- Locks a plastic collar to the top of a handle's outer tube, and is the end stop for the inner tube.
- Datum: the centre of a 10.3 mm hole through the outer tube's rear wall (0.8 mm thick) and the collar. The collar's outside is 3.5 mm from the tube's inner face.
- The inner tube slides past, 1.7 mm in from that face. The face is flat over 24 mm of width.
- A bush on the inner tube fills this gap to within 0.25 mm of the outer tube. Its top edge must be stopped 16.5 mm below the datum.
- Loads: 150 N at the stop; a clamp presses the inner tube back on this piece with about 420 N.
- 100,000 a year.

A flat plate with one hollow peg does all three jobs. The plate is 1.4 mm thick in the 1.7 mm gap, so the inner tube slides past with 0.3 mm to spare. That same tube keeps the key from falling out, and no screw is needed.

The peg, 10 mm at its root, passes through tube and collar and ends flush with the collar's outside. It is cored from the inner face, so every wall is 1.4 mm and nothing sinks. Its ring of 38 mm² takes the 150 N at 4 MPa.

The plate is 33 mm long, centred on the peg, which puts its lower end at the stop height. At 22 mm wide it stays on the flat between the tube's corner radii. The clamp's 420 N spreads over some 600 mm², about 0.7 MPa.

Acetal suits the sliding face, and the part is moulded with its parting line at the plate's inner face.

The model, in FreeCAD:

```python
"""Collar key. Lies between the tubes; its peg passes out through the outer tube and the collar."""

import math

import FreeCAD as App
import Part
from FreeCAD import Vector

OUTER = (30, 15, 0.8, 3)
COLLAR_WALL = 2.7
KEY = (22, 33)
PEG_D = 10
LINER = 1.4


def peg(length, inset=0):
    """A peg on z = 0, or with an inset its core."""
    radius = PEG_D / 2 - inset
    return Part.makeCone(radius, radius - length * math.tan(math.radians(1)), length)


reach = OUTER[2] + COLLAR_WALL

plate = Part.makeBox(KEY[0], KEY[1], LINER, Vector(-KEY[0] / 2, -KEY[1] / 2, -LINER))
upright = [e for e in plate.Edges if e.BoundBox.ZLength > LINER / 2]
plate = plate.makeFillet(1, upright)

result = plate.fuse(peg(reach)).removeSplitter()
result = result.cut(peg(reach, LINER).translated(Vector(0, 0, -LINER)))
Part.show(result)
```
